- Holds a small stroke counter, about 20 g, beside a breaker mechanism's left side plate, facing forward.
- Datum: the plate's outer face (distance out), its front edge (distance back) and its foot (height).
- Plate: two M4 threads, 4.5 mm back, at heights 171 and 184 mm.
- Counter: its back face lies 10 mm back. It spans 17.5 to 42 mm out, with two M3 screws 30.5 mm out at heights 140 and 166 mm.
- The counter's arm and its pull wire move between counter and plate, up to 14 mm out and below 164 mm; keep that space open.
- A heavy spring sweeps past. Within 13 mm of the front edge it stays more than 45 mm out; further back it comes closer to the plate. The crank that pulls it passes right behind the counter, 18 mm back and from 17.5 mm out; bracket and screw ends must stay clear of it.
- The mechanism shakes hard at each of 10,000 operations. Indoors; 1,500 a year.

The counter weighs next to nothing, but every closing jolts it, so stiffness counts. One piece of 3 mm DC01 sheet, laser-cut and bent once, is stiff enough and needs no tool of its own. Zinc protects it.

The flange lies on the plate with two 4.5 mm holes for the M4 screws. The lower hole ends only 1.25 mm from the bend, which would pull it out of round, so it must be drilled after bending and not laser-cut. The face turns outward with a 2 mm inside radius and carries the counter on two M3 threads cut straight into the sheet.

Below a height of 164 mm the face starts only 14.5 mm out. This step leaves the arm and its wire free, while the full-width strip above it joins face and flange. The outer edge stops 43.5 mm out: just past the counter, and short of the sweeping spring.

CAD program (OpenSCAD, mm):

```openscad
// Counter bracket. x counts from the middle of the mechanism: the plate's outer face lies at x = -52.5, and outward is -x.
// y runs back from the plate's front edge, z up from its foot.

$fn = 96;
eps = 0.01;

CLEARANCE_HOLE = 4.5;  // M4
PLATE_T = 5;
INNER = 47.5;
OUTER = INNER + PLATE_T;
// The bracket: its outer edge, BRACKET_X, stands back from the sweeping spring
BRACKET_Y = 10;
BRACKET_T = 3;
BRACKET_BEND = 2;
BRACKET_X = -96;
BRACKET_Z = [131, 178];
BRACKET_STEP = [-67, 164];
BRACKET_CORNER = 1.5;
BRACKET_SCREWS = [[4.5, 184], [4.5, 171]];
COUNTER = [0, 153];
COUNTER_SCREWS = [for (way = [-1, 1]) [-83, COUNTER[1] + way * 13]];

bend = BRACKET_T + BRACKET_BEND;

function width(span) = span[1] - span[0];

function arc(r, from, to, steps = 24) =
    [for (i = [0 : steps]) let (a = from + (to - from) * i / steps) r * [cos(a), sin(a)]];

// Sketch x runs along y, sketch y along z, and the extrusion along x.
module side(x = 0) {
    translate([x, 0, 0]) rotate([90, 0, 90]) children();
}

module bore(d, span, places) {
    side(span[0] - eps)
        for (place = places)
            translate(place) cylinder(d = d, h = width(span) + 2 * eps);
}

// The section of bent sheet, around the centre of its bend.
module folded(thickness, radius, leg) {
    outer = radius + thickness;
    polygon(concat(
        [[-leg, outer]], arc(outer, 90, 0), [[outer, -leg]],
        [[radius, -leg]], arc(radius, 0, 90), [[-leg, radius]]
    ));
}

module front() {
    difference() {
        intersection() {
            // rounds the outer corners and the inner one of the step
            offset(r = -BRACKET_CORNER) offset(r = 2 * BRACKET_CORNER) offset(delta = -BRACKET_CORNER)
                polygon([
                    [BRACKET_X, BRACKET_Z[0]],
                    [BRACKET_STEP[0], BRACKET_Z[0]],
                    BRACKET_STEP,
                    [-OUTER, BRACKET_STEP[1]],
                    [-OUTER, BRACKET_Z[1]],
                    [BRACKET_X, BRACKET_Z[1]]
                ]);
            // the edge at the bend stays square
            translate([BRACKET_X - 1, BRACKET_Z[0] - 1])
                square([-OUTER - bend - BRACKET_X + 1, width(BRACKET_Z) + 2]);
        }
        for (place = COUNTER_SCREWS)
            translate(place) circle(d = 3);  // M3
    }
}

module bracket() {
    difference() {
        union() {
            translate([0, BRACKET_Y + BRACKET_T, 0]) rotate([90, 0, 0])
                linear_extrude(BRACKET_T) front();
            translate([-OUTER - bend, BRACKET_Y - BRACKET_BEND, BRACKET_STEP[1]])
                linear_extrude(BRACKET_Z[1] - BRACKET_STEP[1])
                    folded(BRACKET_T, BRACKET_BEND, BRACKET_T / 2);
            translate([-OUTER - BRACKET_T, 0, BRACKET_STEP[1]])
                cube([BRACKET_T, BRACKET_Y - BRACKET_BEND, 26]);
        }
        bore(CLEARANCE_HOLE, [-OUTER - BRACKET_T, -OUTER], BRACKET_SCREWS);
    }
}

bracket();
```
